This part closes the spring end of a hydraulic valve body and gives the return spring its fixed seat. Take the body's end face as datum.

The body has an M20 x 1 thread from 3 to 9.5 mm deep. In front of it is a 22 mm counterbore, 3 mm deep, for a 17.8 x 2.4 mm O-ring; its lead-in opens to 23.1 mm at the face. The hole is 11 mm deep, and a 2 mm vent in its floor, 8.2 mm off the axis, must stay open.

The spring is 13 mm outside, and its fixed end must sit 5.4 mm outside the face. It pushes with up to 30.5 N. A 13 mm washer on the spring's other end comes to within 5.6 mm of the face, inside the body, and a 6 mm stem inside the spring to within 1.1 mm.

Oil behind the part reaches 160 bar. Outside, the machine is hosed down, and the manifold lies 22 mm below the axis. Fitters must be able to remove it with a spanner. Quantity: 100,000 a year.

Oil at 160 bar acts on the 22 mm seal, so the thread must hold 380 mm² x 16 MPa = 6.1 kN. The plug is turned from hexagon bar in 11SMnPb30, which cuts cleanly and leaves the spanner flats ready made, then blackened.

The shank is 8 mm long, which leaves 3 mm of the hole open for the vent. It has 4.3 mm of full thread. Counting half the thread's cylinder, shear is 6,100/(π x 18.8 x 4.3 x 0.5) = 48 MPa.

An 18 mm neck leaves 2 mm for the 2.4 mm O-ring cord, a squeeze of 17%. The 27 mm hexagon covers the 23.1 mm mouth with 1.9 mm to spare at the flats.

A 14 mm pocket takes spring and washer with 0.5 mm all round. Its floor is 5.4 mm outside the body's face, where the spring must sit. The 9 mm head leaves that floor 3.6 mm thick; as a clamped disc it sees 0.75 x 16 x (7/3.6)² = 45 MPa.

The model, in FreeCAD:

```python
"""End plug."""

import math

import FreeCAD as App
import Part
from FreeCAD import Vector

BODY_L = 68
END = BODY_L / 2
BORE_X = -1.2
THREAD_D = 20
SHANK_L = 8
GLAND_L = 3
NECK_D = 18
STROKE = 4
SPOOL_X = BORE_X + STROKE / 2
RETAINER_T = 1
SHOULDER = END - SHANK_L - RETAINER_T - SPOOL_X
SPRING_L = 15
SPRING_X = SPOOL_X - SHOULDER - RETAINER_T
PLUG_AF, PLUG_HEAD, POCKET_D = 27, 9, 14
PLUG_CHAMFER = [(PLUG_HEAD, 13), (PLUG_HEAD - 2, 16.5)]
POCKET_FLOOR = SPRING_L - SPRING_X - END


def rod(d, x0, x1):
    return Part.makeCylinder(d / 2, x1 - x0, Vector(x0, 0, 0), Vector(1, 0, 0))


def taper(x0, r0, x1, r1):
    """A cone about X, from radius r0 at x0 to r1 at x1."""
    return Part.makeCone(r0, r1, x1 - x0, Vector(x0, 0, 0), Vector(1, 0, 0))


def threaded_shank():
    """The plug's shank: lead-in, thread and O-ring neck."""
    r = THREAD_D / 2
    lead_in = taper(-SHANK_L, r - 0.7, 0.7 - SHANK_L, r)
    thread = rod(THREAD_D, 0.7 - SHANK_L, -GLAND_L)
    neck = rod(NECK_D, -GLAND_L, 0)
    return lead_in.multiFuse([thread, neck])


corner_r = PLUG_AF / 2 / math.cos(math.radians(30))
corners = [
    Vector(0, corner_r * math.cos(math.radians(a)), corner_r * math.sin(math.radians(a)))
    for a in range(0, 360, 60)
]
hexagon = Part.Face(Part.makePolygon(corners + corners[:1]))
head = hexagon.extrude(Vector(PLUG_HEAD, 0, 0))

(end_x, end_r), (rim_x, rim_r) = PLUG_CHAMFER
envelope = rod(2 * rim_r, 0, rim_x).fuse(taper(rim_x, rim_r, end_x, end_r))

plug = head.common(envelope)
plug = plug.fuse(threaded_shank())
plug = plug.cut(rod(POCKET_D, -SHANK_L, POCKET_FLOOR))

result = plug.removeSplitter()
Part.show(result)
```
